A resin tank needs a rim that its removable lid can be screwed down to.

- Tank wall: stainless, 250 mm outside, 2 mm thick. The rim is welded on its upper edge.
- Lid: 296 mm diameter, with six holes for M8 screws on a 274 mm circle. The screws reach 8 mm into the rim.
- Flat gasket between them, 296 mm outside and 240 mm inside.
- Pressure: 3.5 bar at most.
- A stirrer 180 mm across and a level probe are lowered through the opening with the lid.
- The lid comes off for cleaning, so nuts must not be needed underneath.
- Resin and water inside.
- Three a machine, 120 a year.

The rim is a flat ring of 304, the same kind of steel as the wall, cut by laser and then drilled and tapped. It measures 296 mm outside and 240 inside, so the gasket is backed over its whole width. The bore lies 3 mm inside the tank's wall, which lets the ring rest squarely on the wall's edge for welding, and the stirrer still passes easily.

Six M8 threads go through the 10 mm thickness. The screws' 8 mm of engagement is one diameter, and their ends stay inside the ring.

If pressure reached out to the bolt circle, it would lift the lid with 0.35 x π/4 x 274² = 20.6 kN, or 3.4 kN a screw, which an M8 carries. Outside the tank's wall, 8 mm of metal remains before the threads, so there is room for the weld below.

CAD program (FreeCAD, mm):

```python
"""Tank flange."""

import math
import FreeCAD as App
import Part
from FreeCAD import Vector

TANK_D = 250
TANK_FLANGE = (296, 10)
TANK_CIRCLE = 274


def holes(d, points, depth):
    return [Part.makeCylinder(d / 2, depth, p) for p in points]


def on_z(points, z):
    return [Vector(x, y, z) for x, y in points]


def circle(d, count=4, first=45):
    return [(d / 2 * math.cos(math.radians(first + 360 * k / count)), d / 2 * math.sin(math.radians(first + 360 * k / count))) for k in range(count)]


d, t = TANK_FLANGE
flange = Part.makeCylinder(d / 2, t).cut(Part.makeCylinder((TANK_D - 10) / 2, t))
flange = flange.cut(holes(8, on_z(circle(TANK_CIRCLE, 6, 0), 0), t))

result = flange
Part.show(result)
```
